- Closes the rear of a servo motor's frame, holds the rear bearing and carries the encoder. Distances run rearward from the frame joint, angles anticlockwise as seen from the frame.
- Frame: four flats, 90 mm across and 56.5 wide, on an 89 tube; bore 84.06 mm, 4.8 deep; M4 threads on a 94 mm circle at 30° and every 90°.
- Bearing 15 x 32 x 9, from 2.5 to 11.5, sliding against a 1.6 mm wave washer behind it; 212 N, 95 °C.
- Potted coils stand 6.5 in, between diameters 40 and 77.4.
- Cover: joint at 10, bore 79; M4 screws on the 94 circle at 60° and every 90°.
- Encoder carrier: face at 14.5, bore 36.25, 4.15 mm key at 90°; M3 at radius 21.7 (30°, 150°, 270°). A 20 mm hub turns inside.
- Shield: M3 at radius 33 (60°, 240°). Earth: M4 at radius 34, 290°.
- Power connector, 12.6 x 4.4, latch outward, passes at radius 31.7, 195°.
- Joints IP67; 10,000 yearly.

So many bosses, slots and notches on one plate ask for a casting. A380 is die-cast, then turned on both sides so that both spigots and the bearing seat run true.

The seat is 32 H7, so the bearing can slide. Heat opens it by about 0.026 mm more, so a groove in its middle takes an O-ring that centres the outer ring and keeps it from creeping. The seat's floor lies at 13.1, which leaves 1.6 for the washer.

The spigots are 84.06 js7 and 78.97, each with an O-ring groove. Between them the casting is hollow to 11 mm, which leaves a web of 3.5. Screw bosses rise to 7.5, 1 mm clear of the resin, and give 7 mm of thread. A 14 x 5.4 slot, with a 6 mm notch on its outer side for the latch, passes the connector. The frame's screw heads sit in notches 2.5 deep. The outside is powder coated.

The model, in build123d:

```python
"""Rear bracket: z = 0 is the frame joint and +z points into the frame, so the brief's distances are negative here.
Only names that end in _Z count from the motor's mounting face, 87.5 in front of the joint."""

import functools
import math
from build123d import *

FLANGE = 90
ARM_W = 56.5  # the four flat sides
ARM_R = 2
WAIST_D = 89  # the tube between them, which the heads of the mounting screws pass
WAIST_R = 4
FRONT_L = 14
FRAME_L = 73.5
REAR_L = 10
FRAME_Z = -FRONT_L
REAR_Z = FRAME_Z - FRAME_L
SCREW_CIRCLE = 94
FRONT_SCREW_A = 60  # the cover's screws stand on one side of each flat,
REAR_SCREW_A = 30  # the rear screws on the other
CLEAR = {2: 2.4, 3: 3.4, 4: 4.5, 5: 5.5, 6: 6.6}  # clearance holes, ISO 273
PITCH = {2: 0.4, 3: 0.5, 4: 0.7, 5: 0.8}
STOCK = 0.5  # on machined faces
DRAFT = 1
CORE_DRAFT = 2
STEEP_DRAFT = 4  # on short cores, and where steel shuts on steel
CORE_PIN_UNDER = 1  # a cored hole's narrow end, under the drill
CAST_R = 1
SPIGOT_L = 4.5
REAR_SPIGOT_D = 84  # its bore in the frame passes the stator and its key
SHRINK_GROWTH = 0.06  # that bore opens so much when the frame is shrunk on the stator, and the rear spigot is turned so much larger
COVER_SPIGOT_D, COVER_SPIGOT_PLAY = 79, 0.03
CORD = 1.5
GROOVE_W = 2
GROOVE_DEPTH = 1.2
GROOVE_AT = 1.3  # from the spigot's root
LEAD_IN = 0.5
EDGE = 0.3
REAR_BEARING = (15, 32, 9)  # 6002
REAR_BEARING_Z = -99
SEAT_PLAY = 0.02  # H7: the outer ring slides in it
CREEP_GROOVE_DEPTH = 1.3  # a greased O-ring in the rear seat centres the warm outer ring and keeps it from creeping; it drags with some 10 N
WAVE_H = 1.6
FRONT_BOSS_D = 55
CORE_HOLE_D, CORE_HOLE_AT, CORE_HOLE_DEPTH = 3, (16.5, 42), 7  # lightens the metal beside each screw
RIB_T = 2.5
NOTCH_R = 4.5  # round the head of each rear screw
NOTCH_DEPTH = 2.5
REAR_HOLLOW_D = 79
REAR_STEP_AT = -7
REAR_FLOOR_D = 72
REAR_WEB_AT = -11  # the web's inner face
REAR_BACK_AT = -REAR_L - SPIGOT_L
REAR_BOSS_D = 38
REAR_BOSS_AT = -2
REAR_RIB_AT = -7.5  # top of the screw bosses; the ribs end CAST_R lower
REAR_RIB_ANGLES = (30, 90, 150, 270, 330)
SCREW_BOSS_D = 7.5
ENCODER_PILOT_D, ENCODER_PILOT_H = 36, 1.5
PILOT_NOTCH_W = 4.4  # clocks the carrier, and lets a key reach the hub's set screw
HUB_HOLE_D = 22
PLUG_SLOTS = [((14, 5.4, 1), 31.7), ((6, 7.6, 1.5), 32.9)]  # for the power header and for its latch: outline, radius of its middle
EARTH_R = 34
EARTH_A = 290
COVER_FLANGE_T = 4.5
POWER_A = 195
ENCODER_A = -120  # carrier, board and shield are turned so far about the shaft
BOARD_SCREW_R, BOARD_SCREW_A = 21.7, 30
SHIELD_SCREW_R = 33


def tan(degrees):
    return math.tan(math.radians(degrees))


def polar(radius, angle):
    return radius * math.cos(math.radians(angle)), radius * math.sin(math.radians(angle))


def circle_of(radius, count, start):
    return [polar(radius, start + 360 * k / count) for k in range(count)]


FRONT_SCREWS = circle_of(SCREW_CIRCLE / 2, 4, FRONT_SCREW_A)
REAR_SCREWS = circle_of(SCREW_CIRCLE / 2, 4, REAR_SCREW_A)
BOARD_SCREWS = circle_of(BOARD_SCREW_R, 3, BOARD_SCREW_A)
SHIELD_SCREWS = circle_of(SHIELD_SCREW_R, 2, ENCODER_A)
EARTH_POINT = polar(EARTH_R, EARTH_A)
TO_POWER = Rot(0, 0, POWER_A - 90)  # turns +y to the power header


def half_section(*points):
    """A section to revolve about z, through (radius, z) points."""
    with BuildSketch(Plane.XZ) as section:
        Polygon(*points, align=None)
    return section.sketch


def band(inner_d, outer_d, z0, z1):
    return half_section((inner_d / 2, z0), (outer_d / 2, z0), (outer_d / 2, z1), (inner_d / 2, z1))


def cross_outline(size, z=0):
    """The housing's section: four flats on a tube, with room in the corners for the mounting screws."""
    with BuildSketch(Plane.XY.offset(z)) as outline:
        Circle((WAIST_D + size - FLANGE) / 2)
        RectangleRounded(size, ARM_W + size - FLANGE, ARM_R)
        RectangleRounded(ARM_W + size - FLANGE, size, ARM_R)
        fillet([v for v in outline.vertices() if math.hypot(v.X, v.Y) < FLANGE / 2], WAIST_R)
    return outline.sketch


def rounded(size, inset=0, plane=Plane.XY):
    length, width, corner = size
    with BuildSketch(plane) as outline:
        RectangleRounded(length - 2 * inset, width - 2 * inset, corner - inset)
    return outline.sketch


def spigot_cut(diameter, root, way, play=0):
    """What the lathe takes off round a spigot: the joint face, the O-ring's groove and the lead-in."""
    r, floor = (diameter - play) / 2, diameter / 2 - GROOVE_DEPTH
    steps = [(FLANGE, 0), (r, 0), (r, GROOVE_AT), (floor, GROOVE_AT), (floor, GROOVE_AT + GROOVE_W), (r, GROOVE_AT + GROOVE_W),
             (r, SPIGOT_L - LEAD_IN), (r - LEAD_IN, SPIGOT_L), (FRONT_BOSS_D / 2 + CORD, SPIGOT_L), (FRONT_BOSS_D / 2 + CORD, SPIGOT_L + CORD), (FLANGE, SPIGOT_L + CORD)]
    return half_section(*[(radius, root + way * along) for radius, along in steps])


def core_pin(drill, wide_end, narrow_end):
    """The tapered pin that cores a hole for the drill."""
    narrow = (drill - CORE_PIN_UNDER) / 2
    with BuildPart() as pin:
        revolve(half_section((0, wide_end), (narrow + abs(wide_end - narrow_end) * tan(1.5 * DRAFT), wide_end), (narrow, narrow_end), (0, narrow_end)), Axis.Z)
    return pin.part


def screw_notch(floor):
    """The notch at a rear screw, open to the corner of its arm, from its floor to the rear."""
    x, y = REAR_SCREWS[0]
    with BuildPart() as notch:
        with BuildSketch(Plane.XY.offset(floor)):
            with Locations((x - NOTCH_R, y - NOTCH_R)):
                RectangleRounded(4 * NOTCH_R, 4 * NOTCH_R, NOTCH_R, align=(Align.MIN, Align.MIN))
        extrude(amount=-COVER_FLANGE_T - 2 * STOCK)
        draft(notch.faces().filter_by(Axis.Z, reverse=True), Plane.XY.offset(floor), CORE_DRAFT)
    return notch.part


def core_hole():
    """A blind cored hole going down from z = 0."""
    with BuildPart() as hole:
        with BuildSketch():
            Circle(CORE_HOLE_D / 2)
        extrude(amount=-CORE_HOLE_DEPTH, taper=STEEP_DRAFT)
        fillet(hole.edges().sort_by(Axis.Z)[0], CAST_R - EDGE)
    return hole.part


def rib(top, root, length):
    """A drafted rib along x with a round top."""
    spread = abs(top - root) * tan(CORE_DRAFT)
    with BuildPart() as web:
        with BuildSketch(Plane.YZ) as section:
            Polygon((-RIB_T / 2, top), (RIB_T / 2, top), (RIB_T / 2 + spread, root), (-RIB_T / 2 - spread, root), align=None)
            fillet([v for v in section.vertices() if abs(v.Y - top) < EDGE], CAST_R)
        extrude(amount=length, dir=(1, 0, 0))
    return web.part


REAR_SEAT_AT = REAR_BEARING_Z - WAVE_H - REAR_Z
CREEP_RING_AT = REAR_BEARING_Z + REAR_BEARING[2] / 2 - REAR_Z
CREEP_GROOVE_D = REAR_BEARING[1] + 2 * CREEP_GROOVE_DEPTH
REAR_TAPS = {3: BOARD_SCREWS + SHIELD_SCREWS, 4: [EARTH_POINT]}


def rear_hollow():
    """The hollow round the bearing's boss, with the ribs and screw bosses left standing."""
    mouth, boss = SPIGOT_L + STOCK, REAR_BOSS_AT + STOCK
    wall = REAR_HOLLOW_D / 2 - (mouth - REAR_STEP_AT) * tan(CORE_DRAFT)
    foot = REAR_STEP_AT - wall + REAR_FLOOR_D / 2
    with BuildPart() as hollow:
        revolve(half_section((0, mouth), (REAR_HOLLOW_D / 2, mouth), (wall, REAR_STEP_AT), (REAR_FLOOR_D / 2 + EDGE, foot), (REAR_FLOOR_D / 2, REAR_WEB_AT),
                             (REAR_BOSS_D / 2 + STOCK, REAR_WEB_AT), (REAR_BOSS_D / 2, boss), (0, boss)), Axis.Z)
        fillet(hollow.edges().group_by(Axis.Z)[0], CAST_R)
        with Locations(*[Rot(0, 0, a) for a in REAR_RIB_ANGLES]):
            add(rib(REAR_RIB_AT - CAST_R, REAR_WEB_AT - STOCK, FLANGE / 2), mode=Mode.SUBTRACT)
        with Locations(*[(x, y, REAR_WEB_AT) for x, y in REAR_TAPS[3] + REAR_TAPS[4]]):
            height = REAR_RIB_AT - REAR_WEB_AT
            Cone(SCREW_BOSS_D / 2 + height * tan(STEEP_DRAFT), SCREW_BOSS_D / 2, height, align=(Align.CENTER, Align.CENTER, Align.MIN), mode=Mode.SUBTRACT)
    return hollow.part


def plug_slot():
    """The way for the power header through the web."""
    with BuildPart() as slot:
        for outline, radius in PLUG_SLOTS:
            extrude(rounded(outline, 0, Plane((0, radius, REAR_BACK_AT - STOCK))), REAR_STEP_AT - REAR_BACK_AT + STOCK, taper=-STEEP_DRAFT)
    return TO_POWER * slot.part


def pilot_notch():
    with BuildPart() as notch:
        with BuildSketch(Plane.XY.offset(REAR_BACK_AT)):
            with Locations((0, HUB_HOLE_D / 2 - 2 * STOCK)):
                Rectangle(PILOT_NOTCH_W, (ENCODER_PILOT_D - HUB_HOLE_D) / 2 + 4 * STOCK, align=(Align.CENTER, Align.MIN))
        extrude(amount=-ENCODER_PILOT_H - STOCK, taper=-STEEP_DRAFT)
    return notch.part


@functools.cache
def rear_casting():
    seat_r, back = REAR_BEARING[1] / 2 - STOCK, REAR_BACK_AT - STOCK
    with BuildPart() as casting:
        extrude(cross_outline(FLANGE, STOCK), -REAR_L - 2 * STOCK, taper=DRAFT)
        with BuildSketch(Plane.XY.offset(STOCK)):  # spigot for the frame
            Circle(REAR_SPIGOT_D / 2 + STOCK + EDGE)
        extrude(amount=SPIGOT_L, taper=STEEP_DRAFT)
        with BuildSketch(Plane.XY.offset(-REAR_L - STOCK)):  # spigot for the cover
            Circle(COVER_SPIGOT_D / 2 + STOCK + EDGE)
        extrude(amount=-SPIGOT_L, taper=STEEP_DRAFT)
        with BuildSketch(Plane.XY.offset(back)):  # pilot for the encoder
            Circle(ENCODER_PILOT_D / 2 + STOCK)
        extrude(amount=-ENCODER_PILOT_H, taper=STEEP_DRAFT)
        with PolarLocations(0, 4):
            add(screw_notch(NOTCH_DEPTH - REAR_L), mode=Mode.SUBTRACT)
            for place in (CORE_HOLE_AT, CORE_HOLE_AT[::-1]):
                add(Pos(*place, STOCK) * core_hole(), mode=Mode.SUBTRACT)
        add(rear_hollow(), mode=Mode.SUBTRACT)
        add(plug_slot(), mode=Mode.SUBTRACT)
        add(pilot_notch(), mode=Mode.SUBTRACT)
        revolve(half_section((0, 0), (seat_r + EDGE, 0), (seat_r - EDGE, REAR_SEAT_AT + STOCK), (0, REAR_SEAT_AT + STOCK)), Axis.Z, mode=Mode.SUBTRACT)
        with Locations(*REAR_SCREWS):
            add(core_pin(CLEAR[4], STOCK, NOTCH_DEPTH - REAR_L), mode=Mode.SUBTRACT)
        with Locations(*FRONT_SCREWS):
            add(core_pin(4 - PITCH[4] + EDGE, STOCK, -REAR_L - STOCK), mode=Mode.SUBTRACT)
    return casting.part


seat_r, pilot, end = (REAR_BEARING[1] + SEAT_PLAY) / 2, ENCODER_PILOT_D / 2, REAR_BACK_AT - ENCODER_PILOT_H
with BuildPart() as bracket:
    add(rear_casting())
    revolve(spigot_cut(REAR_SPIGOT_D + SHRINK_GROWTH, 0, 1), Axis.Z, mode=Mode.SUBTRACT)
    revolve(spigot_cut(COVER_SPIGOT_D, -REAR_L, -1, COVER_SPIGOT_PLAY), Axis.Z, mode=Mode.SUBTRACT)
    revolve(half_section((0, 0), (REAR_BOSS_D / 2 + 1, 0), (REAR_BOSS_D / 2 + 1, REAR_BOSS_AT), (seat_r + LEAD_IN, REAR_BOSS_AT), (seat_r, REAR_BOSS_AT - LEAD_IN),
                         (seat_r, REAR_SEAT_AT), (HUB_HOLE_D / 2, REAR_SEAT_AT), (HUB_HOLE_D / 2, end), (pilot - EDGE, end), (pilot, end + EDGE), (pilot, REAR_BACK_AT),
                         (COVER_SPIGOT_D / 2, REAR_BACK_AT), (COVER_SPIGOT_D / 2, end - 1), (0, end - 1)), Axis.Z, mode=Mode.SUBTRACT)  # seat of the 6002, H7, and the back
    revolve(band(0, CREEP_GROOVE_D, CREEP_RING_AT - GROOVE_W / 2, CREEP_RING_AT + GROOVE_W / 2), Axis.Z, mode=Mode.SUBTRACT)
    with Locations(*REAR_SCREWS):
        Hole(CLEAR[4] / 2)
    with Locations(*FRONT_SCREWS):  # M4, for the cover
        Hole(2)
    for thread, places in REAR_TAPS.items():
        with Locations(*[(x, y, REAR_BACK_AT) for x, y in places]):
            Hole(thread / 2, REAR_RIB_AT - REAR_BACK_AT + 1)

result = bracket.part
```
